A drone stands on four of these, one bolted beneath each arm.

Datum: the arm's flat seat, at the outermost fixing hole. "Inward" is toward the drone's middle; left and right are as seen looking outward.

1. The arm has 3.4 mm holes at 0 and 15 mm inward, with screw heads above. At 24 mm inward a tapered pin, 3 mm thick and 2 mm long, points down.
2. The ground is 91 mm below the seat.
3. A rubber foot with an 11.1 mm bore, 14.5 mm deep, and a 4 mm sole goes on the lower end. Its centre lies 3.8 mm outward and 8.5 mm to the right of the datum. It must stay on without glue.
4. For the first 10 mm below the seat, keep within 7 mm of the line of holes on either side: leads and the arm's wall are there.
5. A drifting landing pushes the foot inward with 50 N.
6. Yearly need: 800.

The landing load sets the section. At the underside of a 4 mm flange it bends the leg with 50 N x 87 mm = 4.35 N m. An 11.5 mm round leg, less its screw seat, has about 147 mm³ there, so it sees 30 MPa. Moulded PA6-GF30 carries that in the leg itself; a load test must confirm the sharp corner, the flange and the outer screw.

A solid bar this thick would sink and cool slowly. A flute along each side leaves a 3.2 mm web and evens the wall. The flutes lie near the neutral axis for an inward push, so they cost little strength. They also open along the mould's pull; one slide forms the flange's face and holes.

The flange is 12.5 mm wide and reaches 28 mm inward, over the bolt and the pin. An insert in the leg's top takes the outer screw. The leg bows gently to the foot's centre, and a barb 0.3 mm proud holds the rubber, which grips the leg by 0.4 mm.

The model, in CadQuery:

```python
"""Leg."""

import math
import cadquery as cq

PLATE_T = 1.6
BOARD_Z = 48  # underside of the power board
SPACER_L = 20
ROOT_H = 25
BOARD_TOP = BOARD_Z + PLATE_T
ARM_Z = BOARD_TOP + SPACER_L + ROOT_H  # upper face of the arm roots
M3_CLEAR = 3.4
LEAD_IN = 0.3
M3_INSERT_D = 4
M3_INSERT_L = 5
DRAFT = 0.7
WEB_T = 3.5
LEG_R = 123
LEG_D = 11.5
LEG_SEAT = WEB_T + 0.1  # below the root's upper face
LEG_BOLT_R = 108
LEG_PILOT_R = 99
FLANGE_T, FLANGE_W, FLANGE_FROM = 4, 12.5, 95
LEG_BOW = [(0, 0, 0), (4, 0, 0), (20, 1.6, -1.2), (37, 3.3, -3.6), (54, 4.2, -6.3), (72, 3.8, -8.5)]  # drop, outward, sideways
FLUTE_WEB, BARB_H, BARB_L, BARB_Z = 3.2, 0.3, 1.5, 6
FOOT_SOLE = 4
LEG_TOP = ARM_Z - LEG_SEAT
LEG_L = LEG_TOP - FOOT_SOLE


def between(rows, r):
    """A size at a drop r, from rows of (drop, size)."""
    (r0, a), (r1, b) = next(pair for pair in zip(rows, rows[1:]) if r <= pair[1][0])
    return a + (b - a) * (r - r0) / (r1 - r0)


def leg_section(drop, out, side, d=LEG_D):
    circle = cq.Wire.makeCircle(d / 2, cq.Vector(0, 0, 0), cq.Vector(0, 0, 1))
    return circle.moved(cq.Location((out, side, -drop), (0, 0, 1), 90))


def leg_core():
    """The insert's seat in the leg's top, cored on below it."""
    r = M3_INSERT_D / 2
    return (
        cq.Workplane("XZ")
        .polyline([(0, 0), (0, -9), (1.2, -9), (r, -M3_INSERT_L - 1), (r, -LEAD_IN), (r + LEAD_IN, 0)])
        .close()
        .revolve(360, (0, 0), (0, 1))
    )


def make_leg():
    """Origin: the top of the flange, over the leg."""
    last, out, side = LEG_BOW[-1]

    # the flange's underside is drafted from the parting line
    rise = FLANGE_W / 2 * math.tan(math.radians(DRAFT))
    outline = (
        cq.Workplane("XY")
        .center((FLANGE_FROM - LEG_R + FLANGE_W / 2) / 2, 0)
        .rect(LEG_R - FLANGE_FROM + FLANGE_W / 2, FLANGE_W + 0.2)
        .extrude(-FLANGE_T)
        .edges("|Z")
        .fillet(4.5)
    )
    leg = (
        cq.Workplane("YZ")
        .polyline([
            (-FLANGE_W / 2, 0),
            (-FLANGE_W / 2, rise - FLANGE_T),
            (0, -FLANGE_T),
            (FLANGE_W / 2, rise - FLANGE_T),
            (FLANGE_W / 2, 0),
        ])
        .close()
        .extrude(LEG_R - FLANGE_FROM + 2, both=True)
        .intersect(outline)
    )

    leg = leg.union(cq.Workplane(obj=cq.Solid.makeLoft(
        [leg_section(1, 0, 0), *[leg_section(*row) for row in LEG_BOW[2:]]]
    )))

    # straight end, with the barb that keeps the foot on
    r = LEG_D / 2
    end = (
        cq.Workplane("YZ", origin=(out, side, -LEG_L))
        .polyline([
            (0, 0),
            (r - 0.8, 0),
            (r, 0.8),
            (r, BARB_Z),
            (r + BARB_H, BARB_Z + BARB_L),
            (r, BARB_Z + BARB_L),
            (r, LEG_L - last),
            (0, LEG_L - last),
        ])
        .close()
        .revolve(360, (0, 0), (0, 1))
    )
    leg = leg.union(end)

    for s in (1, -1):  # a flute on each side keeps the wall even
        flutes = []
        for k in range(15):
            drop, floor = FLANGE_T + 0.5 + 6 * k, FLUTE_WEB / 2 + (LEG_D - FLUTE_WEB + 0.2) / 2 * 0.25 ** k
            x, y = (between([(row[0], row[i]) for row in LEG_BOW], min(drop, last)) for i in (1, 2))
            corners = [(x - 1.3, y + s * floor), (x + 1.3, y + s * floor), (x + 1.8, y + s * (floor + 6)), (x - 1.8, y + s * (floor + 6))]
            flutes.append(cq.Wire.makePolygon([cq.Vector(u, v, -drop) for u, v in corners], close=True))
        leg = leg.cut(cq.Workplane(obj=cq.Solid.makeLoft(flutes)))

    leg = leg.cut(leg_core())
    holes = (
        cq.Workplane("XY")
        .pushPoints([(r - LEG_R, 0) for r in (LEG_PILOT_R, LEG_BOLT_R)])
        .circle(M3_CLEAR / 2)
        .extrude(FLANGE_T + 0.5, both=True)
    )
    return leg.cut(holes)


result = make_leg()
```
